Design the bulkhead that carries the pusher motor in the tail cone of an electric drone. The datum is the thrust axis.

- The cone is thin plastic that softens with heat. Inside, at this station, it reaches 29 mm to each side, 32 mm down and 26 mm up.
- The motor comes on an aluminium plate that bears on the aft face and is fixed with M3 screws 24.5 mm from the axis. The screws go in from behind, and nobody can reach the front face later.
- The heads of the motor's own four M4 screws stand forward of that plate, out to 18.8 mm from the axis.
- Three 4 mm motor leads and one 2 mm sensor lead pass through, low on either side.
- Cooling air flows aft through the bulkhead.
- Loads: about 42 N of thrust and 1.1 N m of torque.
- Yearly need: 100.

Heat and access decide this part. Aluminium would lead the motor's heat into the plastic cone, so I use 6 mm birch plywood, laser-cut and varnished. It also gives a broad edge to bond to the shell.

The centre is open at 38.6 mm. That passes the air and clears the M4 heads by 0.5 mm. Two 11 mm holes run into it, low on each side, for the leads.

Three screws hold the plate: left, right and bottom. A fourth at the top would break out, since its hole would reach 26.65 mm and the shell is only 26 mm away. Torque puts 1.1 / (3 × 0.0245) = 15 N on each screw, and forward thrust presses the plate against the wood, so three are enough. Their holes are 4.3 mm, for blind nuts bonded in from the front before the cone is closed. The side holes keep about 2.3 mm of wood outside them, the narrowest place.

The part in OpenSCAD (millimetres):

```openscad
// Firewall. The thrust axis stands at x = 0, y = 161; y points up and z forward, from the middle of the thickness.

$fn = 96;

HULL_SKIN = 1.3;
PLY = 3;
BOND = 0.15;
DRAFT = 0.025;  // lean of the fuselage halves from their parting
HULL = [  // y, half width, belly, back, widest line, fullness below and above it
    [980, 41, 118, 197, 163, 2.3, 2.2],
    [1080, 31, 127, 189, 161, 2.1, 2.1],
    [1132, 24, 137, 185, 161, 2, 2],
];
NOSE_Y = 14;
THRUST_Z = HULL[2][4];
FIREWALL_Y = 1082;
FIREWALL = 2 * PLY;
PLATE_SCREW_RADIUS = 24.5;
PLATE_SCREW_TURNS = [0, 180, 270];
MOTOR_CIRCLE = 30;
INSIDE = HULL_SKIN + BOND;
RAYS = 24;  // spans of the spline along half the outline
SPAN_STEPS = 16;

// The rows of HULL, smoothly between the last two stations.
function hull_row(y) =
    let (
        knots = [for (r = HULL) sqrt(r[0] - NOSE_Y)],
        h0 = knots[1] - knots[0],
        h = knots[2] - knots[1],
        before = (HULL[1] - HULL[0]) / h0,
        after = (HULL[2] - HULL[1]) / h,
        slope = (before * h + after * h0) / (h0 + h),
        t = (sqrt(y - NOSE_Y) - knots[1]) / h
    )
    hermite(HULL[1], HULL[2], slope * h, after * h, t);

function hermite(a, b, p, q, t) =
    (1 + 2 * t) * pow(1 - t, 2) * a + t * pow(1 - t, 2) * p
        + t * t * (3 - 2 * t) * b + t * t * (t - 1) * q;

function lean(y) = atan((hull_row(y + 0.01)[1] - hull_row(y)[1]) / 0.01);

// Half width, belly, back, widest line and fullness of the inside at y.
function inset_row(y, inset) =
    let (
        station = y - inset * sin(lean(y)),
        row = hull_row(station),
        side = inset * cos(lean(station))
    )
    [row[1] - side, row[2] + side, row[3] - side, row[4], row[5], row[6]];

function in_hull(row, x, z) =
    let (
        mid = row[3],
        high = z > mid ? row[2] - mid : mid - row[1],
        power = z > mid ? row[5] : row[4]
    )
    pow(x / row[0], power) + pow(abs(z - mid) / (high - DRAFT * x), power) < 1;

// From the thrust axis to the surface of the fuselage.
function reach(row, way, near = 0, far = 130) =
    let (middle = (near + far) / 2)
    far - near <= 0.002 ? near
        : in_hull(row, way[0] * middle, THRUST_Z + way[1] * middle)
            ? reach(row, way, middle, far)
            : reach(row, way, near, middle);

// Tangents of the smooth cubic spline through points p at distances h; the end ones stay.
function tangents(p, h, m, rounds = 40) =
    rounds == 0 ? m : tangents(p, h, [
        for (i = [0 : len(p) - 1])
            i == 0 || i == len(p) - 1 ? m[i]
                : (3 * (h[i] / h[i - 1] * (p[i] - p[i - 1]) + h[i - 1] / h[i] * (p[i + 1] - p[i]))
                    - h[i] * m[i - 1] - h[i - 1] * m[i + 1]) / (2 * (h[i - 1] + h[i]))
    ], rounds - 1);

// Speed at distance u of the parabola through the first three points, summed over x and y.
function speed(p, h, u) =
    let (
        a = (p[1] - p[0]) / h[0],
        b = (p[2] - p[1]) / h[1],
        v = a + (b - a) / (h[0] + h[1]) * (2 * u - h[0])
    )
    abs(v[0]) + abs(v[1]);

// An end tangent along way, as long as that speed asks.
function end_tangent(p, h, u, way) = way * speed(p, h, u) / (abs(way[0]) + abs(way[1]));

function spline(p, first, last) =
    let (
        n = len(p) - 1,
        h = [for (i = [0 : n - 1]) norm(p[i + 1] - p[i])],
        length = h * [for (i = h) 1],
        start = [
            for (i = [0 : n])
                i == 0 ? end_tangent(p, h, 0, first)
                    : i == n ? end_tangent(p, h, length, last)
                    : (p[i + 1] - p[i - 1]) / (h[i - 1] + h[i])
        ],
        m = tangents(p, h, start)
    )
    [
        for (i = [0 : n - 1], k = [0 : SPAN_STEPS - 1])
            hermite(p[i], p[i + 1], m[i] * h[i], m[i + 1] * h[i], k / SPAN_STEPS),
        p[n]
    ];

// The inside of the fuselage in the plane of a frame.
module frame_face(y, inset = INSIDE) {
    row = inset_row(y, inset);
    half = [
        for (k = [0 : RAYS])
            let (turn = 180 * (k / RAYS - 0.5), way = [cos(turn), sin(turn)])
            [0, THRUST_Z] + reach(row, way) * way
    ];
    side = spline(half, [1, DRAFT], [-1, DRAFT]);
    polygon(concat(side, [for (i = [len(side) - 2 : -1 : 1]) [-side[i][0], side[i][1]]]));
}

module wall() {
    difference() {
        frame_face(FIREWALL_Y + FIREWALL / 2);  // the fuselage is narrowest at the aft face
        translate([0, THRUST_Z]) {
            circle(MOTOR_CIRCLE / 2 + 4.3);  // cooling air, and room for the motor's screws
            for (turn = [225, 315])
                rotate(turn) translate([MOTOR_CIRCLE / 2 + 3, 0])
                    circle(5.5);  // for its leads
            for (turn = PLATE_SCREW_TURNS)
                rotate(turn) translate([PLATE_SCREW_RADIUS, 0])
                    circle(2.15);
        }
    }
}

linear_extrude(FIREWALL, center = true) wall();
```
